The upright corners of a trunk take the blows when it is swung through doorways, and this ornamental piece protects the middle of each corner. It sits on a folded steel binding with an outside radius of 1.4 mm and legs 18 mm wide; beyond the legs there is canvas over 9 mm plywood. Measured from its middle, slats above and below leave about 70 mm free each way along the corner, and their faces stand 10 mm above the binding on both sides. The guard must stay below those faces so that luggage slides past. Clinch nails of 1.8 mm with 5.5 mm heads hold it to the plywood. It gets wet at times. Four per trunk makes 800 a year, for a workshop that cannot pay for press tools.

A blow lands on the corner line itself, so that is where the metal should be thickest. A folded sheet cannot do that; I cast the guard in steel by the lost-wax method, then tumble and paint it.

Two wings, 1.5 mm thick, meet over a 1.4 mm inside radius that fits the binding. Along the corner runs a swell of up to 6 mm radius, ground flat at 5.7 mm where the metal was poured in, and so well below the 10 mm slats.

The guard is about 91 mm long, inside the 140 mm free. Its wings reach 30 mm, because the nails must pass the 18 mm binding to find wood: three 2.2 mm holes in each wing lie 23 mm from the corner, each in a round lobe of about 7 mm radius.

CAD program (CadQuery, mm):

```python
"""Edge guard. x runs up the trunk's corner, from the guard's middle; the binding's outer faces are y = 0 and z = 0."""

import cadquery as cq

IRON, IRON_R = 0.4, 1
CLAMP_T, CLAMP_R = 1.5, IRON_R + IRON
GUARD_NAILS = [(-38, 23), (0, 23), (38, 23)]
GATE_FLAT = 0.3  # the swell is ground flat where the gate was
NAIL_HOLE = 2.2
SIDE_WING, TOP_WING = cq.Plane((0, 0, 0), (1, 0, 0), (0, 0, -1)), cq.Plane((0, 0, 0), (1, 0, 0), (0, 1, 0))
WING_START, WING_END = -42, 24
SWELL_R = 6


def wing(plane, amount):
    """One scalloped wing with its nail holes, from the bend outward."""
    return (
        cq.Workplane(plane)
        .moveTo(WING_START, CLAMP_R)
        .lineTo(WING_END, CLAMP_R)
        .lineTo(WING_END, 3)
        .sagittaArc((42, 17), 2)
        .sagittaArc((32, 27), -9)
        .sagittaArc((20, 16), 2)
        .sagittaArc((7, 22), 2)
        .sagittaArc((-7, 22), -8)
        .sagittaArc((-19, 16), 2)
        .sagittaArc((-31, 23), 2)
        .sagittaArc((-44, 19), -9)
        .sagittaArc((WING_START, 3), 1.5)
        .close()
        .pushPoints(GUARD_NAILS)
        .circle(NAIL_HOLE / 2)
        .extrude(amount)
    )


def angle():
    """Two wings at a right angle, with a round bend between them."""
    bend = (
        cq.Workplane("XZ", origin=(0, -CLAMP_R, -CLAMP_R))
        .moveTo(WING_START, CLAMP_R)
        .lineTo(WING_END, CLAMP_R)
        .lineTo(WING_END, CLAMP_R + CLAMP_T)
        .lineTo(WING_START, CLAMP_R + CLAMP_T)
        .close()
        .revolve(90, (0, 0, 0), (-1, 0, 0))
    )
    return bend.union(wing(SIDE_WING, -CLAMP_T)).union(wing(TOP_WING, CLAMP_T))


def seat():
    """The corner of the trunk that a casting sits on."""
    return (
        cq.Workplane("XY")
        .box(200, 200, 200)
        .translate((0, -100, -100))
        .edges(">Y and >Z")
        .fillet(CLAMP_R)
    )


# A corner casting that swells along the edge
swell = (
    cq.Workplane(cq.Plane((0, 0, 0), (1, 0, 0), (0, 1, -1)))
    .moveTo(-40, 0)
    .lineTo(-40, 3)
    .sagittaArc((-9, SWELL_R), 0.8)
    .sagittaArc((22, 3), 0.8)
    .lineTo(22, 0)
    .close()
    .revolve(360, (0, 0, 0), (1, 0, 0))
)
gate = cq.Workplane("XZ", origin=(0, SWELL_R - GATE_FLAT, 0)).rect(200, 200).extrude(-10)

result = swell.cut(gate).cut(seat()).union(angle())
```
